- Carries the magnet ring that tells a robot joint's controller the motor angle. It also keeps the brake's drive hub and the rear bearing tight on the motor shaft.
- Datum: the brake's rear face, rearward positive, mm.
- Shaft: external thread 17 x 0.5, from -3.7 to 0.8.
- Brake's drive hub: bore 17, rear face at -4. The fixed brake body round it has a bore of 21.
- Magnet ring: 26.2 x 30.2 x 0.8; its rear face must lie at 3.0, in one plane with a second ring.
- That second ring sits on a disc 24.4 across, front face at 1.4, which turns at another speed.
- Fixed carrier all round: bore 32.
- Up to about 1300 rpm. A dealer must be able to undo it.
- Needed: 3000 a year.

One turned part does both jobs: it is the shaft's nut and the ring's seat. Free-cutting steel suits the fine thread, and closes the magnets' field behind the ring. It is blackened against rust.

The nut is 20 across, which leaves 0.5 to the brake body. It reaches forward to -4 and presses on the drive hub, with 3.4 mm of thread engaged.

Behind the brake it widens to 30.2, 0.3 clear of the brake's face. The ring is bonded on a seat at 2.2, so its face comes to 3.0. A lip 0.5 high centres it.

The middle is dished to 25 diameter, with a web 0.8 thick. The other ring's disc turns inside this dish with 0.3 of clearance at rim and face, and so both rings can share a plane. Two 1.5 mm holes in the web take a pin spanner. A drop of medium thread locker keeps the nut from working loose as the motor reverses, which would also shift the angle that the ring reports; it still yields to the spanner. After each refitting the controller must learn the ring's angle anew before the joint is used.

The model, in build123d:

```python
"""Motor encoder hub S."""

import math
from functools import cache
from types import SimpleNamespace as Sizes
from build123d import *

EDGE = 0.3
BOND = 0.05
BEARING = {"6703": Sizes(bore=17, od=23, width=4, ring=2.2, flange=(24.5, 0.8)), "6705": Sizes(bore=25, od=32, width=4, ring=2.2, flange=(34, 1)),
           "6707": Sizes(bore=35, od=44, width=5, ring=2.2), "6805": Sizes(bore=25, od=37, width=7, ring=3.2, flange=(40, 1.5)),
           "6807": Sizes(bore=35, od=47, width=7, ring=3.2, flange=(50, 1.5))}
CLASS = {
    "S": Sizes(bore=12, tube=14, nose=16.5, flats=15.9, bearing="6703", washer=(0.2, 1.6, 2.4, 11), seal=3, seal_od=23, od=40, pcd=36, screw=1.6, stack_screw=14,
               brake=7, disc=30.5, coil=(23.4, 29), spring=(2.6, 0.3), rim=32, hub=15.2, magnets=(24.4, 26.2, 30.2), tracks=(9.4, 11.5, 14), pairs=15, spanner=1.5, board=42,
               plug=(14, 2.6), pad_y=17, pad_x=(2.4, 4.4, 5.9), wire=(1, 0.6), socket=(8, 4.4), socket_r=16, amps=5, peak=2.5),
    "M": Sizes(bore=19, tube=21, nose=24, flats=23.3, bearing="6705", washer=(0.3, 2, 2.6, 20), seal=4, seal_od=32, od=56, pcd=51, screw=2, stack_screw=16,
               brake=8.5, disc=43, coil=(33, 41.5), spring=(2.6, 0.45), rim=46, hub=22.5, magnets=(34.5, 39, 43), tracks=(13.3, 16.2, 20.5), pairs=21, spanner=2, board=57,
               plug=(19.6, 3.6), pad_y=23.8, pad_x=(3.6, 6.4, 8.2), wire=(1.8, 0.8), socket=(13, 5.5), socket_r=22.5, amps=20, peak=18.5),
    "L": Sizes(bore=28, tube=30, nose=34, flats=33, bearing="6707", washer=(0.4, 2.8, 2.7, 27), seal=4, seal_od=45, od=77, pcd=70, screw=2.5, stack_screw=16,
               brake=9.5, disc=62, coil=(45, 57), spring=(3.2, 0.55), rim=64, hub=32, magnets=(47, 55, 61), tracks=(18.5, 22.2, 29), pairs=29, spanner=3, board=77,
               plug=(24.4, 4.2), pad_y=34, pad_x=(5, 8.6, 10.6), wire=(2.2, 0.8), socket=(15, 6), socket_r=31, amps=30, peak=27)}
WEB = 3.2
BRAKE_HUB = 3
RING_BACK = 0.3
RING_WEB = 1.1
RING_SEAT = 2.2
RING_LIP = (0.6, 0.5)
BUSH_WALL = 1
PLUG_PLAY = 0.4
for c in CLASS.values():
    front = BEARING[c.bearing]
    c.journal, c.seat, c.width = front.bore, front.od, front.width
    c.shaft_bore, c.hole, c.bush = c.tube + 0.5, c.hub + 0.5, c.hub + 2 * BUSH_WALL
    c.notch = (c.plug[0] + PLUG_PLAY, c.pad_y - (c.plug[1] + PLUG_PLAY) / 2)  # width and floor
    c.middle = round((c.hole + c.rim) / 4, 1)
    c.stack_seat = c.stack_screw - c.brake - (WEB - 0.1)


def polar(radius, angle):
    return radius * math.cos(math.radians(angle)), radius * math.sin(math.radians(angle))


def rearward(pcd, angles, z):
    """Places on a bolt circle of a face that looks to the rear."""
    return [Pos(*polar(pcd / 2, a), z) for a in angles]


def contour(corners):
    """(radius, z) of a turned outline from its corners (diameter, z) or (diameter, z, chamfer)."""
    plain, points = [Vector(p[0] / 2, p[1]) for p in corners], []
    for k, corner in enumerate(corners):
        beside = (plain[k - 1], plain[(k + 1) % len(plain)])
        points += [plain[k] + (p - plain[k]).normalized() * corner[2] for p in beside] if len(corner) > 2 else [plain[k]]
    return [(p.X, p.Y) for p in points]


def section(corners):
    with BuildSketch(Plane.XZ) as sketch:
        with BuildLine():
            Polyline(contour(corners), close=True)
        make_face()
    return sketch.sketch


def motor_hub_corners(cls):
    """The outside, from the bore's front end to its rear end: nut, web, and the rim that lifts the magnet ring level with the second ring."""
    c = CLASS[cls]
    nut, foot, (_, inner, outer) = c.journal + 3, BRAKE_HUB - c.brake, c.magnets
    pilot, dish, top = inner - BOND, inner - 2 * RING_LIP[0], RING_SEAT + RING_LIP[1]
    return [(c.journal, foot, EDGE), (nut, foot, 0.2), (nut, RING_BACK), (outer, RING_BACK, 0.2), (outer, RING_SEAT, 0.1), (pilot, RING_SEAT), (pilot, top, 0.2),
            (dish, top, 0.1), (dish, RING_WEB), (c.journal, RING_WEB)]


def spanner_holes(c):
    return rearward((c.journal + 3 + c.magnets[1]) / 2 - RING_LIP[0], [0, 180], RING_WEB)


@cache
def make_motor_encoder_hub(cls):
    """The shaft's nut: it draws the brake's hub and the bearing's inner ring against the shoulder."""
    c = CLASS[cls]
    with BuildPart() as hub:
        revolve(section(motor_hub_corners(cls)), Axis.Z)
        with Locations(spanner_holes(c)):
            Hole(c.spanner / 2)
    return hub.part


result = make_motor_encoder_hub('S')
```
